An upright carries the stepper of a small linear stage and hangs that end of the stage from a machine bar. Heights are from its foot, widths from its centreline.

- Motor: NEMA 17, 350 g, axis at height 21, pilot 22 × 2, four M3 threads on a 31 square. A 19 mm coupling on its shaft starts 12.8 from the motor's face.
- Base: a seat 42 wide with a shoulder 10 from the motor's face. Two M4 screws come from below at ±7. A 3 mm dowel, projecting 3 from the foot's middle, guides the plate along a keyway.
- Bar: its underside is at height 42, with two M4 screws from above at ±11 and two 3 mm dowels at ±5.
- Load: 135 N along the shaft, between foot and bar.
- Width: up to 50.
- Quantity: 100 a year.

The load of 135 N over 42 mm bends the foot with 5.7 N m. With two M4 screws at about 2.5 kN each, a 10 mm plate, whose foot is 9.2 mm wide between its chamfers, stays closed up to 5,000 × 9.2 / 6 = 7.7 N m, so the plate can simply fill the seat up to its shoulder.

I mill it from 6061-T6. The motor's face, the 22 mm pilot bore and the foot are cut in one clamping, because together they decide how well the shaft meets the screw. The bore goes right through, so the shaft can pass. The foot's dowel is pressed into a 2.98 mm hole, while the bar's dowels slip into 3.03 mm ones. The tightest spot is the 0.8 mm web between each top M4 thread and the motor screw hole beside it. The plate is 45 mm wide.

CAD program (CadQuery, mm):

```python
"""Motor plate. z = 0 at its foot, x = 0 in the middle of its thickness; the motor's face is at x = -5."""

import cadquery as cq

EDGE = 0.4  # chamfer on the edges of milled pieces
LEAD_IN = 0.3  # chamfer at the mouths of holes
PITCH = {1.6: 0.35, 2: 0.4, 2.5: 0.45, 3: 0.5, 4: 0.7, 5: 0.8}
CLEAR = {2: 2.4, 3: 3.4, 4: 4.5, 5: 5.5}
DOWEL_IN = 5
DOWEL_PRESS, DOWEL_SLIP = 2.98, 3.03
WIDTH = 45
HEIGHT = 51
BASE_T = 10
REBATE = 1
PLATE_T = 10
FOOT_Z = BASE_T - REBATE
PLATE_H = HEIGHT - FOOT_Z
HOST_SCREW_Y, HOST_DOWEL_Y = 11, 5  # in the plate's top, for the machine bar
FOOT_SCREW_Y = 7
MOTOR_PILOT_D = 22
MOTOR_PITCH = 31
MOTOR_HOLES = [(y * MOTOR_PITCH / 2, z * MOTOR_PITCH / 2) for z in (-1, 1) for y in (-1, 1)]
UP = (0, 0, 1)
DOWN = (0, 0, -1)
LEFT = (-1, 0, 0)
SIDES = (-1, 1)

TOP_FACE = cq.Plane(origin=(0, 0, PLATE_H), xDir=(1, 0, 0), normal=UP)
FOOT_FACE = cq.Plane(origin=(0, 0, 0), xDir=(1, 0, 0), normal=DOWN)
MOTOR_FACE = cq.Plane(origin=(-PLATE_T / 2, 0, PLATE_H / 2), xDir=(0, -1, 0), normal=LEFT)


def bar(length, width, height):
    """A milled block standing on z = 0, chamfered all round."""
    return (
        cq.Workplane("XY")
        .box(length, width, height, centered=(True, True, False))
        .edges("|Z")
        .chamfer(EDGE)
        .faces("<Z or >Z")
        .edges()
        .chamfer(EDGE)
    )


def drill(body, face, at, d, depth=None):
    """Like holes in one face, chamfered at their mouths; through all if no depth is given."""
    return (
        body.copyWorkplane(cq.Workplane(face))
        .pushPoints(at)
        .cskHole(d, d + 2 * LEAD_IN, 90, depth)
    )


def tap(body, face, at, d, depth):
    """Tapped holes, with the deeper drill that goes before the tap."""
    return (
        drill(body, face, at, d, depth)
        .pushPoints(at)
        .hole(d - PITCH[d], depth + 2 * PITCH[d])
    )


def ream(body, face, at, d, depth):
    """Reamed holes, with the deeper drill that goes before the reamer."""
    return (
        drill(body, face, at, d, depth)
        .pushPoints(at)
        .hole(round(d) - 0.2, depth + 0.6)
    )


plate = bar(PLATE_T, WIDTH, PLATE_H)

# host screws and dowels
plate = tap(plate, TOP_FACE, [(0, s * HOST_SCREW_Y) for s in SIDES], 4, 8)
plate = ream(plate, TOP_FACE, [(0, s * HOST_DOWEL_Y) for s in SIDES], DOWEL_SLIP, DOWEL_IN)

# foot screws and dowel
plate = tap(plate, FOOT_FACE, [(0, s * FOOT_SCREW_Y) for s in SIDES], 4, 8.5)
plate = ream(plate, FOOT_FACE, [(0, 0)], DOWEL_PRESS, DOWEL_IN)

# NEMA 17 face: the motor pilot is chamfered at both ends
plate = drill(plate, MOTOR_FACE, [(0, 0)], MOTOR_PILOT_D)
plate = (
    plate.faces(">X")
    .edges("%CIRCLE")
    .edges(cq.selectors.RadiusNthSelector(-1))
    .chamfer(LEAD_IN)
)
plate = drill(plate, MOTOR_FACE, MOTOR_HOLES, CLEAR[3])

result = plate
```
